- Brings a turning shaft, 25 mm thick, through the wall of a sealed SF6 tank. Thirteen per tank, so 1,560 a year.
- Datum: outer face of the tank's wall, which is 3 mm stainless steel with a 50.2 mm hole.
- Inside, a 4 mm steel cheek has an equal hole, and must be held in line with the shaft. Its far face is 50 mm behind the datum.
- Outside, a mechanism plate stands 12 mm ahead of the datum.
- It holds a needle bearing, 32 mm outside and 16 mm long, and a gas seal, 32 mm outside and 12 mm long. Both are fitted from outside, after the wall has been welded.
- Gas: up to 0.65 bar over the air, for life.
- Steady radial load: half the force of three 1.9 kN contact springs, 2.85 kN. Shocks are to be tested.

The seal can only last if the shaft runs true in it, so bearing and seal share one bore, turned in one chucking.

- **Seat.** It is 31.96 mm across, a press fit of 0.04 mm, and 28 mm long for both parts. The seal goes in first, against a shoulder, so the bearing in front of it runs in air. The steady load puts 2,850 / (32 x 16) = 5.6 N/mm² on the seat.
- **Entry.** Ahead of the seat the bore is 0.8 mm wider. The parts slide in freely, and the weld at the tank's wall lies round this wider part, 8 mm away from the seat.
- **Outside.** A 56 mm collar stops on the wall and takes the weld. It fills the 12 mm up to the mechanism plate. The 50 mm spigot runs on through the cheek and so centres it on the shaft.
- **Inner end.** The shaft passes a 26 mm hole, with 0.5 mm to spare all round.

It is turned from 304, which welds to the stainless tank.

The part in OpenSCAD (millimetres):

```openscad
// Shaft housing, along y. The outer face of the tank's wall is at y = 220, and the tank lies toward +y.

$fn = 96;

TIGHT = 0.04;
TANK_FRONT = 220;
RAIL_T = 12;
HOUSING_Y = TANK_FRONT - RAIL_T;
HOUSING_L = 62;
SEAT_D = 32;
BEARING_Y = 228;
BEARING_L = 16;
SEAL_L = 12;
HOUSING_D = 50;
SHAFT_HOLE = 26;

// Revolves a profile of (radius, place along the axis) about Y.
module turned(profile) {
    rotate([-90, 0, 0])
        rotate_extrude()
            polygon(profile);
}

// Seal and needle bearing share one seat, and go in from outside the tank.
module shaft_housing() {
    front = HOUSING_Y;
    back = HOUSING_Y + HOUSING_L;
    seat = (SEAT_D - TIGHT) / 2;
    floor_y = BEARING_Y + BEARING_L + SEAL_L;
    spigot = HOUSING_D / 2;
    collar = HOUSING_D / 2 + 3;
    bore = SHAFT_HOLE / 2;

    turned([
        [seat + 0.4, front],
        [collar - 0.5, front],
        [collar, front + 0.5],
        [collar, TANK_FRONT],
        [spigot, TANK_FRONT],
        [spigot, back - 1],
        [spigot - 1, back],
        [bore, back],
        [bore, floor_y],
        [seat, floor_y],
        [seat, BEARING_Y],
        [seat + 0.4, BEARING_Y - 1.5]
    ]);
}

shaft_housing();
```
